Background: three cranks swing a shaker's table on a 15 mm radius at up to 300 rpm, and each needs a weight opposite its pin. Origin: crank axis, on top of its web; the pin is towards +x, z up.

- Moment about the axis: 48 to 54 kg mm, towards -x.
- Web: 50 mm across, 6 thick, with M5 threads at (0, 18), (-18, 0) and (0, -18).
- The pin's 16 mm collar rises through at (15, 0).
- Above, a moving plate passes at z 6.6.
- Below, a bearing housing 42 mm across reaches z -7, and its 68 mm flange z -19.6.
- The nearest wall is 95 mm from the axis.
- It is fitted from above, after the crank.
- Make 3,000 a year. Indoor, damp air.

Height is scarce and radius isn't, so the weight is a flat sector: 82 mm radius, 160° wide, 19.05 mm thick. In steel that gives 2/3 × 82³ × sin 80° × 19.05 × 7.85 × 10⁻⁶ = 54 kg mm. The hub on the pin's side and the recess take off about 3, which leaves 51. The rim stays 13 mm from the wall.

S235 plate is cheap mass. The outline is plasma-cut, since its edge fits nothing, then the recess is milled and the part is zinc-plated.

The recess, 32 mm in radius, leaves a hub 5 mm thick on top of the web. The rest hangs down round web and housing to z -14, 5.6 mm above the flange. The top is 1.6 mm below the moving plate, so the three M5 screws are countersunk. They hold about 50 N at top speed. A 17 mm hole clears the pin's collar.

The model, in OpenSCAD:

```openscad
// Counterweight. Here z = 0 is its top face, 5 mm above the top of the web.

$fn = 180;
eps = 0.01;

THROW = 15;
WEIGHT_R = 82;
WEIGHT_HALF = 80;
WEIGHT_T = 19.05;
HUB_R = 30;
HUB_T = 5;
RECESS_R = 32;
COLLAR_HOLE = 17;
WEIGHT_SCREWS = [[0, 18], [-18, 0], [0, -18]];
CLEAR = 5.5;  // M5
SINK = 11.2;
FILLET_R = 6;

module sector() {
    steps = 80;
    polygon(concat(
        [[0, 0]],
        [for (i = [0 : steps])
            let (a = 180 - WEIGHT_HALF + 2 * WEIGHT_HALF * i / steps)
            WEIGHT_R * [cos(a), sin(a)]]
    ));
}

module weight_outline() {
    // inner corners, where the sector meets the hub
    offset(r = -FILLET_R) offset(delta = FILLET_R)
        union() {
            // outer corners, at the rim
            offset(r = FILLET_R) offset(delta = -FILLET_R)
                sector();
            circle(HUB_R);
        }
}

module countersink_hole() {
    sink_depth = (SINK - CLEAR) / 2;  // 90 degree countersink
    translate([0, 0, -WEIGHT_T - eps])
        cylinder(d = CLEAR, h = WEIGHT_T + 2 * eps);
    translate([0, 0, -sink_depth])
        cylinder(r1 = CLEAR / 2, r2 = SINK / 2 + eps, h = sink_depth + eps);
}

module weight() {
    difference() {
        translate([0, 0, -WEIGHT_T])
            linear_extrude(WEIGHT_T)
                weight_outline();

        translate([0, 0, -HUB_T - WEIGHT_T])
            cylinder(r = RECESS_R, h = WEIGHT_T);

        translate([THROW, 0, -WEIGHT_T - eps])
            cylinder(d = COLLAR_HOLE, h = WEIGHT_T + 2 * eps);

        for (p = WEIGHT_SCREWS)
            translate(p)
                countersink_hole();
    }
}

weight();
```
